- Job: surround the suction inlet under a robotic pool cleaner, so that water is drawn in close to the pool floor and lifts dirt there.
- Datum: middle of the inlet, on the chassis' flat underside, 14 mm above the pool floor.
- The inlet is 150 mm across the robot and 25 mm along it. The way in under the skirt must not be smaller than the inlet.
- The chassis floor is 2.5 mm thick and has fourteen 4.2 mm holes: at x = ±22, ±68 and ±130 with y = ±36, and at x = ±102 with y = 0.
- It passes over grit, leaves and tile edges in both directions of travel.
- Chlorinated or salted water, years of use.
- Fitted by hand from below, with no loose parts.
- 100,000 a year.

The skirt has to bend over tile edges and come back, in chlorine, so I press it in EPDM as one piece.

It is a ladder of 1.5 mm strips, 8 mm wide: two rails of 280 mm along the rows of holes and two rungs at x = ±102. Lips 1.6 mm thick hang from them and end 6.5 mm above the pool floor. Between rungs and rails the edge measures 2 × (204 + 72) = 552 mm. Times 6.5 mm that is 3,590 mm², and the slits add about 240 mm². The inlet has 3,740 mm², so the skirt does not throttle it.

The lips are cut into lengths of about 21 mm with 1.8 mm between them on the rails, so a pebble lifts one lip and not the whole edge.

Fourteen plugs are moulded on. Each has a 4 mm stem and a tapered 6.2 mm head that is pulled through its hole and stays behind the floor. The taper alone gives nothing to pull by: it is only 2 mm long, so its tip is still inside the 2.5 mm floor when the full 6.2 mm meets the 4.2 mm hole. So each head has a tail 15 mm long, which narrows from 3.2 to 2.8 mm; it is pulled from inside the chassis and then cut off at the head. The rubber lets the heads strip out of the mould.

The part in CadQuery (millimetres):

```python
"""Inlet skirt. A ladder of slit strips round the inlet.

z = 0 is the pool floor and z points up; the brief's datum, the middle of the inlet on the chassis' underside, lies at (0, 58, 14)."""

import cadquery as cq

DRAFT = 0.6
WALL = 2.5
FLOOR = 14
BASKET_Y = 58
STRIPS = (140, 36, 102)
STRIP_GAP = 6.5
TAIL = 15  # beyond a plug's head; it is cut off once the plug is in

STRIP_PLUGS = [*((x, BASKET_Y + hand * STRIPS[1]) for x in (-130, -68, -22, 22, 68, 130) for hand in (-1, 1)), (-STRIPS[2], BASKET_Y), (STRIPS[2], BASKET_Y)]


def plug(length):
    """A rubber stem and head that is pulled through a hole by its tail; it begins inside its strip."""
    end = length + 3 + TAIL
    return (
        cq.Workplane("XZ")
        .polyline([(0, -1), (2, -1), (2, length + 0.05), (3.1, length + 0.05), (3.1, length + 1), (1.6, length + 3), (1.4, end), (0, end)])
        .close()
        .revolve(360, (0, 0, 0), (0, 1, 0))
    )


half_x, half_y, rung = STRIPS
skirt = (
    cq.Workplane("XY", origin=(0, BASKET_Y, FLOOR))
    .rarray(1, 2 * half_y, 1, 2)
    .rect(2 * half_x, 8)
    .extrude(-1.5)
    .rarray(2 * rung, 1, 2, 1)
    .rect(8, 2 * half_y)
    .extrude(-1.5)
)

strips = cq.Workplane("XY", origin=(0, BASKET_Y, FLOOR - 1))
depth = FLOOR - 1 - STRIP_GAP
skirt = skirt.union(strips.rarray(23.4, 2 * half_y, 12, 2).rect(2 * 10.8, 2 * 0.8).extrude(-depth, taper=DRAFT))
skirt = skirt.union(strips.rarray(2 * rung, 22.6, 2, 3).rect(2 * 0.8, 2 * 10.4).extrude(-depth, taper=DRAFT))

stem = plug(WALL).val()
plugs = cq.Workplane("XY", origin=(0, 0, FLOOR)).pushPoints(STRIP_PLUGS).eachpoint(lambda loc: stem.moved(loc), True)
skirt = skirt.union(plugs)

result = skirt
```
